For a framed cupboard door 607 mm wide, design the bottom cross-member. Each dresser has three such doors, so 120 a year.

The two uprights are 51 mm wide, 22 thick and 505 apart. Each is slotted through its full width at the bottom: 8 mm thick, 7 mm behind the face, 30 high and open below. The door's panel is a row of loose upright planks. Their lower ends are 7.9 mm thick, lie in the same plane as the slots and come down to 30 mm above the door's bottom edge. They shrink and swell in width, and must stay free to do so.

With 150 N hung on the door's knob, this member carries about 75 N of shear from one upright to the other. Dust and crumbs will collect on its upper edge.

The planks need a channel to stand in, and the uprights need tenons. One 8 mm groove along the whole upper edge gives both, since it also trims the tenons to the 30 mm height of their slots.

I make the rail 40 high, so the groove is 10 deep and hides the planks' ends while they move. They stand in it dry.

The tenons run the full 51 mm through the uprights and are 7.8 thick. At the shoulder 75 N × 252 mm is about 19 Nm, and the 7.8 by 30 tenon sees 16 MPa. Clear pine bears several times that, but a knot there would not, so the ends are cut from clean wood.

The rail is 607 long over its tenons and 22 thick, flush with the uprights. The tenons are routed from both faces.

CAD program (CadQuery, mm):

```python
"""Door bottom rail."""

import cadquery as cq

T = 22  # thickness of the rail and the uprights
FIT = 0.2
TENON_T = 8
WIDTH = 2080
STILE_W = 70
POST_W = 52
OPEN_W = WIDTH - 2 * STILE_W
DOOR_PITCH = (OPEN_W + POST_W) / 3
DOOR_GAP = 2.5
DOOR_W = DOOR_PITCH - POST_W - 2 * DOOR_GAP
DOOR_STILE_W = 51
DOOR_BOTTOM_H = 40
GROOVE = 10
PANEL_W = DOOR_W - 2 * DOOR_STILE_W

height = DOOR_BOTTOM_H
groove = GROOVE

base = cq.Workplane("XY", origin=(0, T / 2, 0))

rail = (
    base.rect(PANEL_W, T).extrude(height)
    .union(base.rect(DOOR_W, TENON_T - FIT).extrude(height))
    .cut(base.workplane(offset=height - groove).rect(DOOR_W, TENON_T).extrude(groove))
)

result = rail
```
